Please design the sealing face for the main valve of an air regulator. It sits on a brass poppet and closes upward against a fixed metal lip.

The poppet offers a flat 17 mm across, with an 8 mm boss standing up in its middle. With the valve shut, that flat lies 1.3 mm below the lip's edge. The lip is 14 mm inside and 15.2 mm outside. The poppet's lower end is a piston that seals in a 14.5 mm bore, and the pressure from inside the lip is led under it. A spring shuts the valve with 35 N, and the stroke is 3 mm.

Up to 20 bar stands outside the lip, with as little as nothing inside it. When the valve opens, fast air crosses the face and must not lift or shift it. The air carries compressor oil and runs from 0 to 80 °C. The yearly need is 8,000.

A 35 N spring has to hold back 20 bar, so the face must yield to the lip. On a lip 0.6 mm wide it presses with 35/(π·14.6·0.6) = 1.3 MPa. At 20 bar the air adds about 33 N, because the lip's outside is wider than the poppet's 14.5 mm piston seal, and brings this to 2.5 MPa. I chose nitrile rubber, which takes compressor oil at these temperatures.

The face is a plain ring, 17 mm outside, 8 mm inside and 1.5 mm thick. The space left for it is 1.3 mm, so the lip sinks in by 0.2 mm. The rubber runs 0.9 mm beyond the lip on the outside and 3 mm on the inside, so a poppet slightly off centre still seals.

A loose or clipped ring could be lifted by the air as the valve opens. This one is therefore pressed and cured directly onto the primed poppet, which stands in the mould. The bond covers the whole underside and needs no screw or retaining lip in the air's way.

CAD program (OpenSCAD, mm):

```openscad
// Valve face.

$fn = 96;

RUBBER = 1.5;
eps = 0.01;

outer = 17;
inner = 8;
length = RUBBER;

module ring(r0, r1, z0, z1) {
    translate([0, 0, z0])
        difference() {
            cylinder(r = r1, h = z1 - z0);
            translate([0, 0, -eps])
                cylinder(r = r0, h = z1 - z0 + 2 * eps);
        }
}

ring(inner / 2, outer / 2, 0, length);
```
